The exhaust of an 800 W motor leaves a robot's emptying tower through slots at its two rear corners. Behind each set of slots goes a screen that lets the air out but hides the inside and keeps fluff from falling in.

- Datum: the centre of the corner's curve, with heights from the floor.
- The inner wall has a radius of about 19 mm there and turns by nearly 70 degrees, from the rear wall to the side wall.
- Twelve rows of slots lie between heights 29 and 86. They start 37 mm from the datum along the rear wall, go round the corner, and end about 10 mm along the side wall.
- The wall leans in slightly toward its top.
- Warm, filtered air; little pressure can be spared.
- It is fitted from below before the tower is closed.
- 100,000 a year, the same piece for both corners.

The air must pass almost freely, and the wall is curved and leans. Open-cell foam suits both: it breathes, and it gives where the wall comes closer. A flat blank of about 79 x 64 mm is cut from 2 mm sheet and curved over a warm form. The motor's brushes spark and the mains parts stand in the same housing, so the foam must be a flame-retardant grade, UL 94 HF-1; plain foam burns readily.

The curve has an outer radius of 19 mm and turns by 69 degrees, so the piece lies against the corner without being forced. One leg runs 40 mm along the rear wall, 3 mm past the last slot. The other runs 17 mm along the side wall, past the slots' end there.

From height 26 to 90 it covers all twelve rows with at least 3 mm to spare, which leaves a border to glue. The piece is the same upside down, so one shape turned over fits the other corner.

The model, in OpenSCAD:

```openscad
// Vent mesh. Open-cell foam behind the vents, about the centre of the housing's corner; z = 0 is its mid-height, 58 above the floor.

$fn = 96;

CORNER_R = 22;
MESH_T = 2;
MESH_IN = 3;
MESH_BEND = 69;
MESH_LEGS = [40, 17];
MESH_Z = [26, 90];

r = CORNER_R - MESH_IN;
rear = MESH_LEGS[0];
side = MESH_LEGS[1];

function polar(r, angle, at = [0, 0]) = at + r * [cos(angle), sin(angle)];

// Points on a circle about the origin, from angle a0 to a1.
function arc(r, a0, a1) =
    let (n = ceil($fn * abs(a1 - a0) / 360))
    [for (k = [0:n]) polar(r, a0 + (a1 - a0) * k / n)];

module profile() {
    polygon(concat(
        [[r, -rear]],
        arc(r, 0, MESH_BEND),
        [polar(side, MESH_BEND + 90, polar(r, MESH_BEND)),
         polar(side, MESH_BEND + 90, polar(r - MESH_T, MESH_BEND))],
        arc(r - MESH_T, MESH_BEND, 0),
        [[r - MESH_T, -rear]]
    ));
}

linear_extrude(height = MESH_Z[1] - MESH_Z[0], center = true)
    profile();
```
